- A drone's polyethylene tank hangs by four flat lugs. Each is bolted up against a metal bracket; this piece goes between bolt and plastic.
- Lug: 5 mm thick, 38 mm wide with the curves that join it to the tank; flat for 12 mm round the hole's centre. Its hole is drilled to suit, 16 mm at most.
- Bolt: M5, from below, with its nut above the bracket.
- The bracket lies flat on the lug's top face.
- Hard landing: 1.1 kN sideways on one lug; keep the plastic under 18 MPa.
- Tank, liquid and battery, 16 kg together, hang on the four lugs.
- The bolt must stay tight for years, though polyethylene creeps.
- Fertiliser and hose water. 12,000 a year.

Polyethylene creeps under a bolt head, so the bolt must clamp metal only. The bush's body is 5 mm long, as thick as the lug: flange, body and bracket form a solid stack, and the lug is held without being crushed.

Diameter follows from the sideways load. A 10 mm body would press with 1,100/(10 x 5) = 22 MPa, over the limit. I choose a 14 mm hole, which gives 16 MPa, or 17 with the chamfer taken off the length; the body is 13.9 mm to slip in.

The 22 mm flange, 2 mm thick, lies under the lug and carries the tank's weight. Even all 16 kg on one lug is only 157 N over 226 mm², or 0.7 MPa.

The bore is 5.5 mm for the M5 bolt, and a 0.4 mm chamfer leads the body into the hole.

It is all round, so it is turned, drilled and parted from 6061-T6 bar. Anodising keeps off fertiliser.

The part in FreeCAD (millimetres):

```python
"""Lug bush."""

import FreeCAD as App
import Part
from FreeCAD import Vector

CLEAR = {3: 3.4, 4: 4.5, 5: 5.5}  # ISO 273 medium clearance holes
LUG_HALF = 2.5
LUG_BUSH, LUG_FLANGE, LUG_FLANGE_T = 14, 22, 2  # a hard landing's 1.1 kN bears on the lug with 16 MPa

r, bore = LUG_BUSH / 2 - 0.05, CLEAR[5] / 2
flange = Part.makeCylinder(LUG_FLANGE / 2, LUG_FLANGE_T, Vector(0, 0, -LUG_FLANGE_T))
sleeve = Part.makeCylinder(r, 2 * LUG_HALF - 0.4)
tip = Part.makeCone(r, r - 0.4, 0.4, Vector(0, 0, 2 * LUG_HALF - 0.4))
hole = Part.makeCylinder(bore, 2 * LUG_HALF + LUG_FLANGE_T + 2, Vector(0, 0, -LUG_FLANGE_T - 1))
bush = flange.multiFuse([sleeve, tip]).removeSplitter().cut(hole)

result = bush
Part.show(result)
```
